Four spacers carry the cargo tower of a delivery robot above its base deck and leave an open gap for a scanner. The deck's top and the underside of the tower's floor must be 83 mm apart. Both are 3 mm steel plates with 6.6 mm holes, one above the other. The plates are screwed on separately: the deck side on the bench, the tower side last, from above. Within 9 mm of each hole's axis the space is free; a cable grommet begins there. With full bays and a push at the robot's top, one spacer carries up to 250 N along its axis and 10 N across. It is dry inside. The yearly need is 4,000.

The two plates are fastened at different times, so each end needs its own thread. I use round bar, faced to 83 mm and tapped M6 at both ends. The full thread is 12 mm deep: an M6 × 12 screw through a 3 mm plate enters by 9 mm and cannot bottom.

Strength does not set the diameter. At 16 mm the section round the thread is 173 mm², and 250 N gives 1.4 MPa. The 16 mm gives 5 mm of wall round the thread and a broad face that seats square on the plate, which keeps a tall tower from rocking. It also stays 1 mm inside the free radius. Free-cutting steel suits a part that is only faced, drilled and tapped. Zinc plating is enough indoors. The 0.5 mm edge chamfers keep burrs off the seats.

The model, in build123d:

```python
"""Slot post."""

from build123d import *

DOWN = (0, 0, -1)
STANDING = (Align.CENTER, Align.CENTER, Align.MIN)
HANGING = (Align.CENTER, Align.CENTER, Align.MAX)
SLOT_POST = 83
POST_D = 16
POST_THREAD = 12


def facing(point, normal, across=None):
    """A place at the point, with its z along the normal."""
    return Location(Plane(origin=point, x_dir=across, z_dir=normal))


def holes(places, d, depth):
    """Holes that run from each place against its z."""
    with Locations(*places):
        Cylinder(d / 2, depth, align=HANGING, mode=Mode.SUBTRACT)


d = POST_D
length = SLOT_POST

with BuildPart() as rod:
    Cylinder(d / 2, length, align=STANDING)
    chamfer(rod.edges().filter_by(GeomType.CIRCLE), 0.5)
    holes([Pos(0, 0, length), facing((0, 0, 0), DOWN)], 6, POST_THREAD)
    holes([Pos(0, 0, length), facing((0, 0, 0), DOWN)], 5, POST_THREAD + 3)

result = rod.part
```
